We need a cable guide through the hollow waist of a robot. It is fixed in the base, and everything round it turns. It also forms the inner wall of a grease-filled gear room.

Heights are from the underside of the base's cast-iron deck, which is the datum:
- 0 to 18: the deck, with a 50 mm bore that is chamfered 0.8 at the underside.
- 24 to 111: a gear sleeve of 57 bore, turning at up to 820 rpm. It must not be touched.
- 118 to 126: a rotary lip seal, 50 × 72 × 8, in the turret. It turns ±170° at up to 150°/s and is pushed on from above.
- 126 to about 139: a 56 mm hole in the turret.

The cables fill a circle of 35 mm and twist with the turret. They come out over the turret's deck. There is no load but the seal's drag. Grease must not get past the guide at the deck. Yearly number: 60.

Two things matter here: a track that the seal lip won't wear, and a bore that won't cut cables. C45 can be induction-hardened and ground where the lip runs, so I turn the tube from thick-walled steel stock.

The outside is 49.95. That leaves 0.05 for adhesive in the deck's bore, which both holds the tube over 18 mm and closes it to grease, and 3.5 all round to the spinning sleeve. A collar of 53 by 3 bears on the deck's underside and sets the height.

The bore is 42, which gives the cables 3.5 all round and leaves a 4 mm wall. Its edges are chamfered 0.8 below and 0.6 above, where the cables bend out.

The tube ends 147 above the datum, 21 past the seal and above the turret's deck. Its last 5 mm taper at 20° to 46.4, so that the lip spreads over the end without being turned back.

CAD program (CadQuery, mm):

```python
"""Waist tube."""

import math
import cadquery as cq

GLUE_GAP = 0.05
DECK_Z = 127
TUBE_D, TUBE_TOP = 50, 274

WAIST_TUBE_L = TUBE_TOP - DECK_Z
d = TUBE_D
bore_d = TUBE_D - 8
length = WAIST_TUBE_L
tip = 46.4

cone = round((d - tip) / 2 / math.tan(math.radians(20)))
sleeve = (
    cq.Workplane("XZ")
    .polyline([
        (bore_d / 2, -3 + 0.8),
        (bore_d / 2 + 0.8, -3),
        ((d + 3) / 2, -3),
        ((d + 3) / 2, 0),
        ((d - GLUE_GAP) / 2, 0),
        ((d - GLUE_GAP) / 2, length - cone),
        (tip / 2, length),
        (bore_d / 2 + 0.6, length),
        (bore_d / 2, length - 0.6),
    ])
    .close()
    .revolve(360, (0, 0), (0, 1))
)

result = sleeve
```
